A small pet feeder turns its treats round in a rotor with open-topped pockets. This piece is the ceiling over them, carried by the lid. Datum: the rotor's axis, with z = 0 at the rotor's top edge.

- Keep dry treats of 6 to 10 mm in their own pockets, which reach out to a radius of 27.5 mm.
- Never touch the rotor, though a paw may press the lid down by 0.1 to 0.2 mm.
- Join, for good, a ring inside the ABS lid: bore 49.3 mm, outside 51.6 mm, foot at z = 2.2 mm.
- Room: at 26 mm to either side of the axis, the lid's inner skin comes down to z = 2.4 mm; it is higher toward the middle.
- Smooth underside that wipes clean.
- 30,000 a year.

The lid is ABS, so I mould the liner in ABS too and weld it to the ring. It is a plain disc, 52 mm across and 1.2 mm thick, with its underside at z = 1. That gap is about a sixth of the smallest treat, and still over four times what the lid gives under a paw.

The lid's falling skin stops me at a radius of 26 mm. The outer 1.5 mm of each pocket stays uncovered, but a 6 mm treat can't leave through so narrow a strip.

On the back stands a low spigot, 48.9 mm across and 0.7 mm high. It enters the ring with about 0.2 mm a side and centres the disc for welding. The spigot is only a 1 mm wall, so the disc keeps an even thickness and stays flat. The lower edge has a 0.4 mm chamfer.

An ultrasonic weld between two flats takes only in patches. So the back has a pointed ridge all round, 0.3 mm high and 0.6 mm wide at its root, on a circle 50.4 mm across. It lies under the middle of the ring's foot and melts first. The spigot is 0.4 mm into the ring before the ridge touches, so the disc is centred when the weld begins. The ridge's section is 0.09 mm². Spread over the foot's width of 1.15 mm, it leaves a film of 0.08 mm at most, so the gap over the rotor stays above 0.9 mm.

The model, in build123d:

```python
"""Lid liner. About the rotor's axis. It roofs the pockets, so that no treat leaves its own.

The rotor's top edge, z = 0 in the brief, lies at z = 45 here.
"""

import math
from build123d import *

RIB = 1.2
DRAFT = 0.6
FIT = 0.15  # play a side between mouldings
LINER_R, LINER_THICK, LINER_GAP = 26, 1.2, 1  # the flat ceiling over the rotor
RIDGE_R, RIDGE_HIGH = 25.2, 0.3  # the weld's ridge, under the middle of the ring's foot
ROTOR_HIGH = 11.5
TRAY_Z = 33
ROTOR_GAP = 0.5
LINER_Z = TRAY_Z + ROTOR_GAP + ROTOR_HIGH + LINER_GAP
Z = Vector(0, 0, 1)


def slope(degrees):
    return math.tan(math.radians(degrees))


def post(d, tip, root, at=(0, 0), draft=DRAFT):
    """A round boss, or the pin that cores a hole: d across at its tip, and wider toward its root."""
    way = math.copysign(1, root - tip)
    plane = Plane((*at, tip), x_dir=(0.6, 0.8, 0), z_dir=Z * way)
    if not draft:
        return Solid.make_cylinder(d / 2, abs(root - tip), plane)
    return Solid.make_cone(d / 2, d / 2 + abs(root - tip) * slope(draft), abs(root - tip), plane)


top, spigot = LINER_Z + LINER_THICK, 2 * (LINER_R - RIB - FIT) - 0.4
with BuildPart() as liner:
    add(post(2 * LINER_R, LINER_Z, top, draft=2))
    chamfer(liner.edges().group_by(Axis.Z)[0], 0.4)
    add(post(spigot, top + 0.7, top, draft=3) - post(spigot - 2, top, top + 1, draft=3))
    # Pointed ridge that melts first in the ultrasonic weld
    with BuildSketch(Plane.XZ):
        Polygon((RIDGE_R - RIDGE_HIGH, top), (RIDGE_R + RIDGE_HIGH, top), (RIDGE_R, top + RIDGE_HIGH), align=None)
    revolve(axis=Axis.Z)

result = liner.part
```
